- Carries the belt pulley of a linear axis, driven from above through a coupling.
- Heights from the lower bearing's underside:
  - bearing 6202, bore 15: 0 to 11 mm
  - support ring, bore 15: 11 to 12.5
  - pulley, bore 16 H7 with a 5 mm keyway: 12.5 to 41.5
  - bearing 6203, bore 17: 43 to 55
  - coupling hub, bore 14 with a 5 mm keyway, clamped: 55.5 to 68.5
- Belt pull 1,600 N at height 27, always from the same side, so the bending turns with the shaft.
- Torque 9.6 N m at peak, reversing, at up to 571 rpm.
- The pulley must not work loose, and it must run true for positioning.
- 600 a year, for dry indoor use.

The lower bearing carries about half the pull. At the pulley's middle that gives 809 N × 21.5 mm = 17.4 N m. With the keyway cut away I count a 13 mm core: 17,400 / 216 = 81 MPa of turning bending, which C45 takes.

The shaft steps up from 15 through 16 to a 21 mm shoulder, and down from there to 17 and 14. Pulley and lower bearing go on from below, upper bearing and coupling from above. The shoulder is 1.5 mm wide and sets the pulley and the upper bearing.

The pulley's seat is 16.03 mm, a press fit, so the key is not hammered at each reversal. The bearing seats are 0.01 mm over their bores. The stub is 13.99 mm, so the clamp hub slides on.

It is turned from both ends, two keyways 3 mm deep are milled on one side, and the four fits are ground between centres, which keeps them in line.

The model, in FreeCAD:

```python
"""Drive shaft, upright on the z axis. The lower bearing's underside, from which the brief counts heights, lies at z = 8."""

import math
import FreeCAD as App
import Part
from FreeCAD import Vector

LEAD_IN = 0.5
BELT_Z = 35
FACE_W = 26
FLANGE_T = 1.5
PULLEY_Z0, PULLEY_Z1 = BELT_Z - FACE_W / 2 - FLANGE_T, BELT_Z + FACE_W / 2 + FLANGE_T
WINDOW_Z0, WINDOW_Z1 = 19, 51  # top of the lower bearing, underside of the upper one
LOW_BEARING, HIGH_BEARING = (15, 35, 11), (17, 40, 12)  # 6202 and 6203: bore, outside, width
LOW_BEARING_Z, HIGH_BEARING_TOP = WINDOW_Z0 - LOW_BEARING[2], WINDOW_Z1 + HIGH_BEARING[2]
CENTRE_DEPTH = 2.5
LOW_JOURNAL_D, HIGH_JOURNAL_D, SHOULDER_D = LOW_BEARING[0] + 0.01, HIGH_BEARING[0] + 0.01, 21
PULLEY_BORE, PULLEY_GRIP, PULLEY_SEAT_Z = 16, 0.03, PULLEY_Z0 + 0.5  # H7 on s6
KEY_W = 5
KEY_DEPTH = 3
PULLEY_KEY_L = 20
COUPLING_KEY_L = 10
COUPLING_BORE = 14
HUB_L = 13
HUB_PLAY = 0.01
COUPLING_Z = HIGH_BEARING_TOP + 0.5
SHAFT_TOP = COUPLING_Z + HUB_L
STUB_D, PULLEY_SEAT_D = COUPLING_BORE - HUB_PLAY, PULLEY_BORE + PULLEY_GRIP
KEYS = [(PULLEY_BORE, BELT_Z, PULLEY_KEY_L), (COUPLING_BORE, COUPLING_Z + 1 + COUPLING_KEY_L / 2, COUPLING_KEY_L)]  # shaft, middle, length


def half_section(outline):
    """A turned piece's section from (diameter, z) corners."""
    points = [Vector(d / 2, 0, z) for d, z in outline]
    return Part.Face(Part.makePolygon(points + points[:1]))


def shaft_outline(stock=0):
    """(diameter, z) corners from below; stock lies on the four ground diameters."""
    c = LEAD_IN
    low, seat, high, stub = (d + 2 * stock for d in (LOW_JOURNAL_D, PULLEY_SEAT_D, HIGH_JOURNAL_D, STUB_D))
    return [(LOW_JOURNAL_D - 2 * c, LOW_BEARING_Z), (low, LOW_BEARING_Z + c + stock), (low, PULLEY_SEAT_Z + 2 * stock), (seat, PULLEY_SEAT_Z + 2 * c + 2 * stock),
            (seat, PULLEY_Z1), (SHOULDER_D, PULLEY_Z1), (SHOULDER_D, WINDOW_Z1), (high, WINDOW_Z1), (high, COUPLING_Z - c - stock),
            (HIGH_JOURNAL_D - 2 * c, COUPLING_Z), (stub, COUPLING_Z), (stub, SHAFT_TOP - c - stock), (STUB_D - 2 * c, SHAFT_TOP)]


section = half_section([(0, LOW_BEARING_Z), *shaft_outline(), (0, SHAFT_TOP)])
shaft = section.revolve(Vector(0, 0, 0), Vector(0, 0, 1), 360)

# centres for grinding
centre_r = CENTRE_DEPTH * math.tan(math.radians(30))
shaft = shaft.cut(Part.makeCone(0, centre_r, CENTRE_DEPTH, Vector(0, 0, SHAFT_TOP - CENTRE_DEPTH)))
shaft = shaft.cut(Part.makeCone(centre_r, 0, CENTRE_DEPTH, Vector(0, 0, LOW_BEARING_Z)))

for d, z, length in KEYS:
    x, r = d / 2 - KEY_DEPTH, KEY_W / 2
    z0, z1 = z - length / 2 + r, z + length / 2 - r
    slot = Part.Wire([
        Part.LineSegment(Vector(x, r, z0), Vector(x, r, z1)).toShape(),
        Part.Arc(Vector(x, r, z1), Vector(x, 0, z1 + r), Vector(x, -r, z1)).toShape(),
        Part.LineSegment(Vector(x, -r, z1), Vector(x, -r, z0)).toShape(),
        Part.Arc(Vector(x, -r, z0), Vector(x, 0, z0 - r), Vector(x, r, z0)).toShape(),
    ])
    shaft = shaft.cut(Part.Face(slot).extrude(Vector(KEY_W, 0, 0)))

result = shaft
Part.show(result)
```
